- Fills the root of a hollow drone arm, so that cross sleeves have something solid to sit in and the thin box keeps its shape.
- Datum: the servo's axis, along y. The arm is open at x = 17.5. Inside it measures 33.4 along y by 30.4 along z, with 3.2 corners. It is straight to x = 20, then curves toward +y at 167 mm radius.
- Four 5 mm aluminium sleeves cross the arm along y at x = 22 and 35, z = ±9. At full thrust the worst sleeve end presses with 71 N.
- Three 2.6 mm motor wires enter at (28.5,0) through a grommet in a 10 mm hole, with an inner lip 12 mm across, and run on into the arm. The grommet is below on some arms and above on others.
- The root must end up closed.
- 200 a year.

The insert must follow a curved box on the outside and leave a wire passage inside. Laser-sintered PA12 gives that shape without tools.

Outside it is 33 x 30 mm, which leaves 0.2 mm for glue on all four walls. It runs 7.5 degrees into the bend, far enough to pass both rows of sleeves. Its walls are 1 mm thick, and a 1.2 mm floor closes the root.

Each sleeve sits in two 8.2 mm bosses, tied to the nearest wall by 4 mm webs. The bosses stop 7 mm from the middle, so a 14 mm wide way stays open for the wires. Each is about 9.5 mm long, and the worst load presses 71 / (5 x 9.5) = 1.5 MPa. The 5.3 mm holes leave a 0.15 mm glue line.

A 13 mm window clears the grommet's inner lip. It is cut above and below, so one insert fits every arm.

The model, in FreeCAD:

```python
"""Root insert. A cup that lines the arm's root past both rows of sleeves, and is bonded to all four walls. Each sleeve is bonded
in two of its bosses; the wires come in through a window and pass between them. Its origin lies on the servo's axis, midway across the arm's root."""

import FreeCAD as App
import Part
from FreeCAD import Vector

ARM_W, ARM_H, ARM_EDGE, ARM_WALL = 35, 32, 4, 0.8
ARM_START = 17.5
ARM_BEND = 167
ARM_REACH = 187
CAP_WALL = 1
GLUE = 0.2
ROOT_FLOOR, ROOT_ANGLE, ROOT_BOSS_D, ROOT_WEB, ROOT_WAY = 1.2, 7.5, 8.2, 4, 14
SLEEVE_SEAT = 5.3
WIRE_HOLE_X = 28.5
WIRE_HOLE_D = 10
CHEEK_END = 40.5
CHEEK_X, CHEEK_Z = (22, 35), 9
CHEEK_SCREWS = [(x, s * CHEEK_Z) for x in CHEEK_X for s in (-1, 1)]

BEND_X = ARM_REACH - ARM_BEND
SPIGOT_W, SPIGOT_H, SPIGOT_EDGE = ARM_W - 2 * (ARM_WALL + GLUE), ARM_H - 2 * (ARM_WALL + GLUE), ARM_EDGE - ARM_WALL - GLUE


def root_body(inset, start):
    """The room in the arm's root, less inset all round, from x = start into the bend."""
    w, h = SPIGOT_W - 2 * inset, SPIGOT_H - 2 * inset
    body = Part.makeBox(BEND_X - start, w, h, Vector(start, -w / 2, -h / 2))
    body = body.makeFillet(SPIGOT_EDGE - inset, [e for e in body.Edges if abs(e.Curve.Direction.x) > 0.9])
    end = max(body.Faces, key=lambda f: f.CenterOfMass.x)
    bend = end.revolve(Vector(BEND_X, ARM_BEND, 0), Vector(0, 0, 1), ROOT_ANGLE)
    return body.fuse(bend).removeSplitter()


outside = root_body(0, ARM_START)

bosses = []
for x, z in CHEEK_SCREWS:
    bosses.append(Part.makeCylinder(ROOT_BOSS_D / 2, ARM_W, Vector(x, -ARM_W / 2, z), Vector(0, 1, 0)))
    bosses.append(Part.makeBox(ROOT_WEB, ARM_W, ARM_H / 2 - CHEEK_Z,
                               Vector(x - ROOT_WEB / 2, -ARM_W / 2, z if z > 0 else -ARM_H / 2)))
cup = bosses[0].multiFuse(bosses[1:]).removeSplitter()
cup = cup.cut(Part.makeBox(4 * CHEEK_END, ROOT_WAY, ARM_H, Vector(-2 * CHEEK_END, -ROOT_WAY / 2, -ARM_H / 2)))
cup = cup.common(outside)
cup = cup.fuse(outside.cut(root_body(CAP_WALL, ARM_START + ROOT_FLOOR))).removeSplitter()

for x, z in CHEEK_SCREWS:
    cup = cup.cut(Part.makeCylinder(SLEEVE_SEAT / 2, 2 * ARM_W, Vector(x, -ARM_W, z), Vector(0, 1, 0)))
cup = cup.cut(Part.makeCylinder(WIRE_HOLE_D / 2 + 1.5, 2 * ARM_H, Vector(WIRE_HOLE_X, 0, -ARM_H)))

result = cup.removeSplitter()
Part.show(result)
```
